Where a crawler's cable hinge turns on its stainless pin, 15.97 mm in diameter, one end of the moving aluminium block needs a bearing. Its seat, measured inward from the block's face, is a 22 mm bore 4.8 mm deep, with an O-ring directly behind that needs a wall to lean on; the fixed cheek stands 0.3 mm outside the same face. The bearing takes 200 N across the pin while the hinge swings slowly through 90° in sewage and grit, gets no regular grease, and 150 are needed a year.

Without regular grease, and with water on its outer face, a plastic bearing is safer than bronze in aluminium. Acetal takes up little water; nylon would swell and grip the pin. At this number it is simply turned from bar.

The bush is 5 mm long, so it stands 0.2 mm proud of the block and rubs on the cheek before the aluminium can. That leaves 0.1 mm of side play. Its inner end closes the O-ring's groove.

It is turned to 22.08 mm outside and 16.13 mm inside. The press fit closes the bore by about 0.08 mm, to 16.05, which leaves 0.08 mm on the pin. The load of 200 N on 16 x 4.7 mm is 2.7 MPa.

CAD program (CadQuery, mm):

```python
"""Left tail bush. Its inner end, on the seat's shoulder 4.8 mm inside the block's face, is z = 0; z runs outward to the cheek."""

import cadquery as cq

TAIL_PIN_D = (16, 18, 20)
TAIL_BUSH_L = 5
TAIL_BUSH_WALL = 3
TAIL_BUSH_PLAY = 0.05
TAIL_BUSH_PRESS = 0.08  # over its seat

pin = TAIL_PIN_D[0]

bore, d = pin + TAIL_BUSH_PLAY + TAIL_BUSH_PRESS, pin + 2 * TAIL_BUSH_WALL + TAIL_BUSH_PRESS  # as turned; pressing closes both
bush = (
    cq.Workplane("XY")
    .circle(d / 2)
    .circle(bore / 2)
    .extrude(TAIL_BUSH_L)
    .faces("<Z")
    .edges(cq.selectors.RadiusNthSelector(-1))
    .chamfer(0.3)
    .faces(">Z")
    .edges(cq.selectors.RadiusNthSelector(0))
    .chamfer(0.3)
)

result = bush
```
